The handle of a test plug comes in two halves, split along the plane y=0, and its cable end is still open. Close it, and give the cable's rubber sleeve a seat. In mm, s runs along the cable outward and x toward the handle's back. The handle ends in a plane that crosses the cable at s=0, tilted 32° so that it lies further out on the +x side; its section there is 44 wide and reaches from x=−25 to 28.5. The sleeve sits on a plane through s=9, tilted 27° the same way. It has an 18 neck that buttons through a 2.5 wall, and a 38 flange. Two handle screws, 2.9 thick and along y, cross a 3 gap between the halves' bosses at x=−16, s=−16 and at x=19, s=4. The cable is clamped elsewhere, but a jerk can pull sideways with 30 N at s=54.

The two handle screws already cross a gap, so the collar hangs on them and needs no fastener of its own. Two lugs reach into the handle, about 2.9 mm thick at the screws, each with a 3.2 mm hole.

In the plane of the halves' joint, the sideways jerk acts some 60 mm from the lugs, which are 40 mm apart: 30 × 60 / 40 = 45 N, plus half the 30 N, so 60 N on one lug at most. At its root, 14 mm from the screw, that bends the 6.9 × 3.2 mm section to 60 × 14 / 25 = 34 MPa, under two thirds of what PC-ABS bears. Across that plane the lugs are weaker, and a jerk there is to be tested.

The ring continues the handle's outside and takes up the two tilts, so it is 6 mm long at the back and 12 mm at the belly. Walls are 2.5 mm, as the sleeve's neck asks, and an 18 mm hole takes it. The outer edge has a 0.8 mm chamfer.

It is moulded in PC-ABS V0. The lug holes lie across the pull and need slides.

CAD program (CadQuery, mm):

```python
"""End collar, in the tail's frame: z runs along the cable, and the brief's s = 0 is at z = 117. LUGS gives x and z in this frame."""

from math import cos, radians, sin, tan
import cadquery as cq

WALL = 2.5
CLEAR_D = 3.2
TAIL = cq.Location((0, 0, 91), (0, 1, 0), -40)
SEAM = cq.Plane(cq.Location((0, 0, 117), (0, 1, 0), -32))
END_FACE = cq.Plane(cq.Location((0, 0, 126), (0, 1, 0), -27))
SLEEVE_NECK = 18
LUG_T = 3
LUGS = [(-16, 101), (19, 121)]


def tail(x, z):
    return cq.Vector((TAIL * cq.Location((x, 0, z))).toTuple()[0])


HANDLE = [
    *((cq.Vector(-28, 0, z), cq.Vector(21, 0, z), 28, 0.75) for z in (38, 47, 56, 65, 73)),
    (cq.Vector(-27, 0, 79.5), cq.Vector(21, 0, 82), 27, 0.78),
    (cq.Vector(-22.5, 0, 86), cq.Vector(21, 0, 93), 23.5, 0.85),
    (cq.Vector(-21.5, 0, 93), cq.Vector(21, 0, 105), 21.5, 0.95),
    (cq.Vector(-22.5, 0, 100), cq.Vector(16, 0, 117), 20, 1.1),
    (cq.Vector(-28, 0, 107.5), cq.Vector(5, 0, 129.5), 19, 1.2),
    *((tail(belly, s), tail(back, s), half, 1.2) for s, belly, back, half in (
        (46, -12, 28.5, 19), (62, -15, 28.5, 19.5), (77, -19.5, 28.5, 20.5), (90, -24, 28.5, 21.5),
        (102, -25.5, 28.5, 22), (115, -24.5, 28.5, 22), (129, -23.5, 28.5, 21.5), (143, -22.5, 28, 21), (157, -21.5, 27.5, 20.5))),
]


def post(d, tip, root, draft=0.6):
    """A boss or core pin, d across at z = tip and wider toward z = root."""
    root_r = d / 2 + abs(root - tip) * tan(radians(draft))
    return (
        cq.Workplane("XZ")
        .polyline([(0, tip), (d / 2, tip), (root_r, root), (0, root)])
        .close()
        .revolve(360, (0, 0, 0), (0, 1, 0))
    )


def beyond(plane, offset=0):
    """A block that fills the space past a plane."""
    return cq.Workplane(plane).workplane(offset=offset).rect(400, 400).extrude(400)


def faired(rows):
    """Twice as many rows, on a smooth curve that doesn't overshoot the given ones."""
    out = [rows[0]]
    for a, b, c in zip(rows, rows[1:], [*rows[2:], None]):
        out += [[(p + q) / 2 for p, q in zip(a, b)], [(p + q * 6 + r) / 8 for p, q, r in zip(a, b, c)] if c else b]
    return out


def handle_body(inset):
    """The far half of the handle as a solid, so far inside its skin."""
    sections, lean = [], radians(3)
    for belly, back, half, flat in faired(HANDLE):
        chord = (back - belly).normalized()
        belly, back = belly + chord * inset, back - chord * inset
        turns = [radians(a) for a in range(0, 181, 10)]
        reach = [(1 + (max(cos(t - lean), 0) / flat) ** 16) ** (-1 / 16) for t in turns]
        points = [
            belly + (back - belly) * ((1 + r * cos(t)) / (1 + reach[0])) + cq.Vector(0, (half - inset) * r * sin(t), 0)
            for r, t in zip(reach, turns)
        ]
        ends = [(cq.Vector(0, side, 0) - chord * lean) * (half * reach[k] * turns[1]) for side, k in ((1, 0), (-1, -1))]
        curve = cq.Edge.makeSpline(points, tangents=ends, parameters=list(range(len(points))), scale=False)
        sections.append(cq.Wire.assembleEdges([curve, cq.Edge.makeLine(belly, back)]))
    return cq.Solid.makeLoft(sections)


def tail_body(inset):
    """Both halves of the handle's body behind the seam, in the tail's frame."""
    return (
        cq.Workplane(obj=handle_body(inset).moved(TAIL.inverse))
        .intersect(beyond(SEAM, -inset / 2))
        .cut(beyond(END_FACE, -inset))
        .mirror("XZ", union=True)
    )


collar = (
    tail_body(0)
    .faces(cq.selectors.ParallelDirSelector(END_FACE.zDir))
    .edges()
    .chamfer(0.8)
    .cut(tail_body(WALL))
)
for x, s in LUGS:
    lug = (
        cq.Workplane(cq.Plane((x, 0, s + 20), (-1, 0, 0), (0, 0, -1)))
        .rect(7, LUG_T + 0.35)
        .extrude(24, taper=0.6)
    )
    screw_hole = cq.Workplane("XZ", origin=(x, 0, s)).circle(CLEAR_D / 2).extrude(LUG_T, both=True)
    collar = collar.union(lug).cut(screw_hole)
collar = collar.cut(beyond(END_FACE)).cut(post(SLEEVE_NECK, 132, 110))

result = collar
```
